Thirty drones a year need a central upper deck that joins four arms, nose, side outriggers and tail, outdoors in spray. From the centre in mm (x right, y forward), rotors of radius 342 turn about (±380, ±380) and need 15 clearance; each arm's clamps, on the 45° diagonals, take M4 screws at radii 88 and 160, 19 either side. Tied into a stiff box, they pass the rotor's 42 N m to this deck and a lower one 120 below it, here as a push of 350 N toward the centre in the deck's plane, beside a lift of up to 112 N. M4 screws join 1.5 mm aluminium plates below it at (±9, 345, 377, 405, 505), (±355, 388, 418, 515, ±9) and (±9, -345, -365); a hand grip fits a tail 42 wide with 11 radii ending at y = -525; a 140 mm round avionics deck passes through the centre, which the battery's tray then covers and seals, screwed down through the inner clamp holes; and there are a 30 switch neck at (137, 0), M12 studs at (±252, 0), M4 screws at (±29, 84), and a 24 × 12 socket at (0, 112) with M3 screws at x = ±16.

Four rotor discs leave room for a cross, so the plate has four concave edges of 362 mm radius, 20 mm outside the blade tips. The necks between them are 36 mm wide.

It is laser-cut from 1.5 mm 7075-T6, whose high yield suits thin, narrow necks, and black anodised. The forward and side branches run on to 520 and 528 mm, 13 to 15 mm past their last screws. The plates lapped under them there double the sheet.

The central hatch is 146 mm across, 3 mm clear all round the avionics deck. It still leaves almost 15 mm of metal to the inner clamp holes, which carry the arms' push. M4 holes are 4.5 mm, to take up scatter between many screws. The switch and stud holes have only 0.3 mm of play, so what they hold stays centred.

The model, in build123d:

```python
"""Upper plate."""

import math
from build123d import *

MOTOR_XY = 380                      # motor axes, from the centre along x and y
ARMS = {"front right": 45, "front left": 135, "rear left": 225, "rear right": 315}
SHEET = 1.5
CLEAR = {3: 3.4, 4: 4.5, 5: 5.3, 6: 6.6}                    # clearance holes
BAY_R = 362                         # the concave edges, about the motor axes
NECK = MOTOR_XY - BAY_R             # half the width of a neck
BRANCH_END, WING_END = 520, 528     # the centre plates end here, lapped on nose and outriggers
NOSE_ROWS, WING_ROWS, LAP_HALF = (345, 377, 405, 505), (355, 388, 418, 515), 9
TAIL_END, TAIL_HALF, TAIL_R, TAIL_ROWS = 525, 21, 11, (345, 365)
CLAMP_RADII = (88, 160)             # each arm's inner and outer clamp, from the centre
CLAMP_SCREW = 19
HATCH_D = 146                       # under the battery's tray
FUSE_Y = 84
FUSE_SCREW = 29
SWITCH_X = 137
SWITCH_BUSH = 30
ANTENNA_X = 252
POST_STUD = 12
PLUG = (24, 12, 22)
PLUG_Y = 112
PLUG_SCREW = 16
CUT = Mode.SUBTRACT


def polar(r, angle):
    return r * math.cos(math.radians(angle)), r * math.sin(math.radians(angle))


def turned_by(x, y, angle):
    c, s = polar(1, angle)
    return x * c - y * s, x * s + y * c


def both_sides(points):
    return [(s * x, y) for x, y in points for s in ((1, -1) if x else (1,))]


WING_LAP = [(x, s * LAP_HALF) for x in WING_ROWS for s in (1, -1)]
NOSE_LAP = both_sides((LAP_HALF, y) for y in NOSE_ROWS)
LAP_POINTS = both_sides(WING_LAP) + NOSE_LAP
TAIL_POINTS = both_sides((LAP_HALF, -y) for y in TAIL_ROWS)
CLAMP_POINTS = [[turned_by(r, s * CLAMP_SCREW, a) for a in ARMS.values() for s in (1, -1)] for r in CLAMP_RADII]
FUSE_POINTS = both_sides([(FUSE_SCREW, FUSE_Y)])
PLUG_POINTS = both_sides([(PLUG_SCREW, PLUG_Y)])


def holes(points, d):
    with Locations(*points):
        Circle(d / 2, mode=CUT)


def centre_outline():
    flare = MOTOR_XY + math.sqrt(BAY_R ** 2 - (MOTOR_XY - TAIL_HALF) ** 2)
    with BuildSketch() as plan:
        with BuildLine():
            Polyline((0, BRANCH_END), (NECK, BRANCH_END), (NECK, MOTOR_XY))
            RadiusArc((NECK, MOTOR_XY), (MOTOR_XY, NECK), -BAY_R)
            Polyline((MOTOR_XY, NECK), (WING_END, NECK), (WING_END, -NECK), (MOTOR_XY, -NECK))
            RadiusArc((MOTOR_XY, -NECK), (TAIL_HALF, -flare), -BAY_R)
            Polyline((TAIL_HALF, -flare), (TAIL_HALF, -TAIL_END), (0, -TAIL_END))
            mirror(about=Plane.YZ)
        make_face()
        fillet(plan.vertices().filter_by(lambda v: abs(v.X) > 1 and v.Y < 1 - TAIL_END), TAIL_R)
        fillet(plan.vertices().filter_by(lambda v: abs(v.X) > 1 and max(abs(v.X), v.Y) > BRANCH_END - 1), 2)
    return plan.sketch


with BuildPart() as plate:
    with BuildSketch():
        add(centre_outline())
        holes(LAP_POINTS + TAIL_POINTS + CLAMP_POINTS[0] + CLAMP_POINTS[1], CLEAR[4])
        holes(both_sides([(ANTENNA_X, 0)]), POST_STUD + 0.3)
        holes([(SWITCH_X, 0)], SWITCH_BUSH + 0.3)
        holes(FUSE_POINTS, CLEAR[4])
        holes(PLUG_POINTS, CLEAR[3])
        with Locations((0, PLUG_Y)):
            RectangleRounded(PLUG[0] + 0.6, PLUG[1] + 0.6, 0.8, mode=CUT)
        Circle(HATCH_D / 2, mode=CUT)
    extrude(amount=SHEET)

result = plate.part
```
